A flat-bed router's gantry runs along two straight guideways, 3900 mm long. This is one of them; 80 are needed a year.

Datum: outer face y 0 (inward negative), underside z 0, mid-length x 0.

- Rail, 23 wide, on the outer face: centre z 150, 63 M6 screws at 60.
- Rack, 24 x 24, below it: back at z 100, 30 M6 screws at z 92, pitch 125.66. Both need a straight shoulder.
- Buffer stops: M10 at x ±1909, z 153 and 183.
- Switch dogs: M5 at z 24, x -1585, -1535, 1783, 1833.
- Ten levelling packs, 75 square, centred at y -69, pitch 410; their M8 screws at y -97 are reached from above.
- End covers: M6 at y -25, z 6 and 110.
- Deck edge at y -110; its cover strip rests at z 210.
- Loads: 2.1 kN down, 1.65 kN along the rack.

At 80 a year this is 312 m of one section, enough to justify an extrusion die. In 6063-T6 the die gives two closed cells, the foot and the shoulders in one piece.

The outer wall is 12 mm, so the M6 threads for rail and rack are two diameters long. The inner wall carries no screws and is 6. A 12 mm web at z 110 and the 12 mm floor take the end covers' threads.

A land stands 3 mm out between z 100 and 138.5. The rail lies on its upper edge, and the rack bears up against its lower one. An extrusion is not straight enough for a guide, so foot, seats and both shoulders are ground; a small relief beside each shoulder gives the wheel room.

The foot reaches 30 mm inward, which puts the M8 screws beside the box, where a key reaches them from above. The holes for rail and rack are drilled in one full-length jig, because pitch errors would add up over 63 screws.

The model, in CadQuery:

```python
"""Side member. Extrusion; y = 0 is its outer face. The rail lies on the land, and the rack bears up against it."""

import math
import cadquery as cq

Y_TRAVEL = (-690, 2590)  # 3050 over the bed, and 230 more to the tool rack
TRIP, RUN_OUT = 4, 50
Y_RANGE = (Y_TRAVEL[0] - TRIP - RUN_OUT, Y_TRAVEL[1] + TRIP + RUN_OUT)
BED_L, BED_W = 3900, 2400
SIDE_Y = BED_W / 2
SIDE_BOLT_Y = 1103
SIDE_BOLT_PITCH = 410
SIDE_BOLTS = 10
SIDE_W = 80
SIDE_H = 210
SIDE_FOOT = 30
SIDE_R = 12
SIDE_WALL, SIDE_INNER_WALL, SIDE_WEB_H, LAND = 12, 6, 110, 3
RELIEF_W, RELIEF_D = 1.5, 0.5  # beside each ground shoulder
Y_RAIL_H, Y_RACK_BACK_H, Y_DOG_H, Y_STOP_H = 150, 100, 24, 168
Y_RAIL_HOLES = 63
Y_RACK_HOLES = 30
SIDE_END_IN, SIDE_END_H = 25, (SIDE_WALL / 2, SIDE_WEB_H)
Y_STOP_BOLT = 25
Y_STOP_PITCH = 30
DOG_L = 80
DOG_PITCH = 50
RAIL_25 = (23, 22, 6, 9, 36, 5.5)  # HGR25 with HGW25CA blocks
RAIL_PITCH = 60
LARGE_BUFFER = (40, 30, 8, 12)
MODULE = 2
RACK_HOLE_IN = 8
RACK_PITCH = math.pi * MODULE
RACK_HOLE_PITCH = 20 * RACK_PITCH
GANTRY_X = 1000
END_HALF = 210
Y_SWITCH_X = 124
THREADS = {3: (0.5, 2.5, 3.4, 6.5), 4: (0.7, 3.3, 4.5, 8), 5: (0.8, 4.2, 5.5, 10), 6: (1, 5, 6.6, 11), 8: (1.25, 6.8, 9, 15), 10: (1.5, 8.5, 11, 18)}
EDGE_BREAK = 0.4  # on cut edges that a hand meets


def row(count, pitch):
    """Evenly spaced places about 0."""
    return [(k - (count - 1) / 2) * pitch for k in range(count)]


Y_STOP_X = BED_L / 2 - (GANTRY_X + Y_RANGE[0] - END_HALF - LARGE_BUFFER[1])
Y_DOG_X = [Y_SWITCH_X + way * ((Y_TRAVEL[1] - Y_TRAVEL[0]) / 2 + TRIP + DOG_L / 2) for way in (-1, 1)]
Y_RAIL_SCREWS = [(x, Y_RAIL_H) for x in row(Y_RAIL_HOLES, RAIL_PITCH)]
Y_RACK_SCREWS = [(x, Y_RACK_BACK_H - RACK_HOLE_IN) for x in row(Y_RACK_HOLES, RACK_HOLE_PITCH)]
Y_STOP_SCREWS = [(end * (Y_STOP_X - Y_STOP_BOLT), Y_STOP_H + h) for end in (-1, 1) for h in row(2, Y_STOP_PITCH)]
Y_DOG_SCREWS = [(x + dx, Y_DOG_H) for x in Y_DOG_X for dx in row(2, DOG_PITCH)]
SIDE_SCREWS = [(x, SIDE_BOLT_Y - SIDE_Y) for x in row(SIDE_BOLTS, SIDE_BOLT_PITCH)]

rail_seat = Y_RAIL_H - RAIL_25[0] / 2

# outer section, with the land and its reliefs
part = (
    cq.Workplane("YZ")
    .moveTo(-SIDE_W - SIDE_FOOT, 0)
    .lineTo(0, 0)
    .lineTo(0, Y_RACK_BACK_H - RELIEF_W)
    .lineTo(-RELIEF_D, Y_RACK_BACK_H - RELIEF_W)
    .lineTo(-RELIEF_D, Y_RACK_BACK_H)
    .lineTo(LAND, Y_RACK_BACK_H)
    .lineTo(LAND, rail_seat)
    .lineTo(-RELIEF_D, rail_seat)
    .lineTo(-RELIEF_D, rail_seat + RELIEF_W)
    .lineTo(0, rail_seat + RELIEF_W)
    .lineTo(0, SIDE_H - SIDE_R)
    .tangentArcPoint((-SIDE_R, SIDE_H), relative=False)
    .lineTo(-SIDE_W, SIDE_H)
    .lineTo(-SIDE_W, SIDE_WALL)
    .lineTo(-SIDE_W - SIDE_FOOT, SIDE_WALL)
    .close()
    .extrude(BED_L / 2, both=True)
    .faces("<X or >X")
    .edges()
    .chamfer(EDGE_BREAK)
)

# chambers above and below the web
for low, high in ((SIDE_WALL, SIDE_WEB_H - SIDE_WALL / 2), (SIDE_WEB_H + SIDE_WALL / 2, SIDE_H - SIDE_WALL)):
    chamber = (
        cq.Workplane("XY")
        .box(BED_L, SIDE_W - SIDE_WALL - SIDE_INNER_WALL, high - low)
        .edges("|X")
        .fillet(5)
        .translate((0, (SIDE_INNER_WALL - SIDE_W - SIDE_WALL) / 2, (low + high) / 2))
    )
    part = part.cut(chamber)

# threads through the outer wall have their major diameter
for points, d in ((Y_RAIL_SCREWS + Y_RACK_SCREWS, 6), (Y_STOP_SCREWS, 10), (Y_DOG_SCREWS, 5)):
    part = part.copyWorkplane(cq.Workplane("XZ")).pushPoints(points).circle(d / 2).cutBlind(SIDE_WALL)

# clearance holes in the foot
part = part.copyWorkplane(cq.Workplane("XY")).pushPoints(SIDE_SCREWS).circle(THREADS[8][2] / 2).cutBlind(SIDE_WALL)

# blind threads in the ends, drilled three pitches deeper
for end in (-1, 1):
    for d, depth in ((6, 17), (THREADS[6][1], 17 + 3 * THREADS[6][0])):
        part = (
            part.copyWorkplane(cq.Workplane("YZ", origin=(end * BED_L / 2, 0, 0)))
            .pushPoints([(-SIDE_END_IN, h) for h in SIDE_END_H])
            .circle(d / 2)
            .cutBlind(-end * depth)
        )

result = part
```
